- This lever keeps a panel's cable door latched until the cable is earthed, and keeps the cable earthed while the door is unlatched.
- Datum: its pivot, a shoulder screw 10 mm in diameter and 6.5 mm long.
- The door's latch bar carries a 10 mm stud. Latched, it stands 85 mm in front of the pivot and 96 mm below. The handle lifts it 25.5 mm, and the door then takes it forward.
- A sliding bar, 6 mm thick, lies in the lever's plane, its top 11 mm below the pivot. Its front step stands 28 mm behind the pivot, and 113 mm once the cable is earthed. Before the step the bar is 27 mm lower.
- Room: 53 mm above the pivot. From 85 mm forward, stay 42 mm below it.
- A forced handle lifts the stud with 200 N x 110 / 12.7 mm = 1.7 kN.
- No power supply may be needed. Condensation at times. 2,000 a year.

Gravity works this lock, so it needs neither spring nor supply. The claw is one flat piece, laser-cut from 6 mm plate like the bar it works with, but of S355, then tumbled smooth and zinc plated.

- **Tail:** it reaches 110 mm back and outweighs the fork. While the cable is live, the bar lies 1 mm under it, so the claw can't turn and holds the stud down. Earthed, the step stands 3 mm behind the tail, which can drop 15° as the stud rises.
- **Holding the earth:** the dropped tail stands in the step's way. Its end then leans 15°, so a forced bar also tries to lift it; this must be tested.
- **Fork:** with the claw open, its slot lies level, and the stud leaves straight forward. The slot is 36 mm deep because the stud moves 22 mm along it as the claw turns.
- **Strength:** the upper prong is 18 mm deep at its root, and latched it leans 15°: 1,730 / cos 15° x 29 x 6 / (6 x 18²) = 160 MPa. The neck is weaker: beside the pivot it is 28 mm deep, and the stud pushes on it with an arm of 100 mm: 1,730 / cos 15° x 100 x 6 / (6 x 28²) = 228 MPa. S235 yields at 235 MPa, which would leave a forced handle no margin, so the claw is of S355: 355 / 228 = 1.6.

The part in build123d (millimetres):

```python
"""Door claw, of 6 mm S355 for the sake of its neck. Its heavy tail opens it, and its slot then lies level with the stud of the lifted latch bar. Latching the shut door presses the fork down and lifts the tail."""

import math
from build123d import *

LOCK_BAR_T = 6
LOCK_BAR_Z = (790, 840)
CLAW_AT, CLAW_TAIL, CLAW_HEEL, CLAW_SWING = (125, LOCK_BAR_Z[1] + 11), 110, 10, 15
CATCH_PIN = (40, 755)
X, Y, Z = Vector(1, 0, 0), Vector(0, 1, 0), Vector(0, 0, 1)
CUT = Mode.SUBTRACT
PLANES = {"x": (Plane.YZ, X), "y": (Plane.XZ, Y), "z": (Plane.XY, Z)}


def raise_sketch(sketch, axis, start, end, mode=Mode.ADD, draft=0):
    plane, way = PLANES[axis]
    way_out = way * math.copysign(1, end - start)
    faces = (Pos(way * start) * (plane * sketch)).faces()
    extrude(Sketch([f if f.normal_at().dot(way_out) > 0 else -f for f in faces]), amount=abs(end - start), dir=way_out, taper=draft, mode=mode)


def outline(corners):
    """A polygon; a third number rounds that corner."""
    with BuildSketch(mode=Mode.PRIVATE) as sketch:
        with BuildLine():
            Polyline([c[:2] for c in corners], close=True)
        make_face()
        for u, v, radius in (c for c in corners if len(c) == 3):
            fillet(sketch.vertices().sort_by_distance((u, v, 0))[0], radius)
    return sketch.sketch


def prism(axis, corners, start, end, mode=Mode.ADD, draft=0):
    raise_sketch(outline(corners), axis, start, end, mode, draft)


def rod(axis, d, start, end, centres=((0, 0),), mode=Mode.ADD, draft=0):
    with BuildSketch(mode=Mode.PRIVATE) as sketch, Locations(*centres):
        Circle(d / 2)
    raise_sketch(sketch.sketch, axis, start, end, mode, draft)


def bore(axis, d, start, end, centres=((0, 0),)):
    rod(axis, d, start, end, centres, CUT)


def polar(radius, degrees):
    return radius * math.cos(math.radians(degrees)), radius * math.sin(math.radians(degrees))


def swung(corners, degrees):
    """The corners of an outline, turned about its origin."""
    c, s = polar(1, degrees)
    return [(u * c - v * s, u * s + v * c, *radius) for u, v, *radius in corners]


stud = (CATCH_PIN[0] - CLAW_AT[0], CATCH_PIN[1] - CLAW_AT[1])
latched, level = swung([stud], -CLAW_SWING)[0]
root, mouth, sole, roof = stud[0] + 7, latched - 7, level - 5, level + 9.5
fork = [(-10, 10), (root, roof + 18, 20), (mouth, roof + 13, 4), (mouth, roof + 2), (mouth + 3, roof), (root, roof, 5), (root, sole, 5), (mouth + 4, sole), (mouth, sole - 3),
        (mouth, sole - 9, 2), (root + 12, sole - 11, 10), (root + 22, roof + 2, 20), (10, -10)]
with BuildPart() as claw:
    prism("x", [(-15, -CLAW_HEEL), (CLAW_TAIL, -CLAW_HEEL), (CLAW_TAIL, 48, 6), (45, 48, 20), (-15, 14, 10)], 0, LOCK_BAR_T)
    prism("x", swung(fork, CLAW_SWING), 0, LOCK_BAR_T)
    bore("x", 10.1, 0, LOCK_BAR_T)

result = claw.part
```
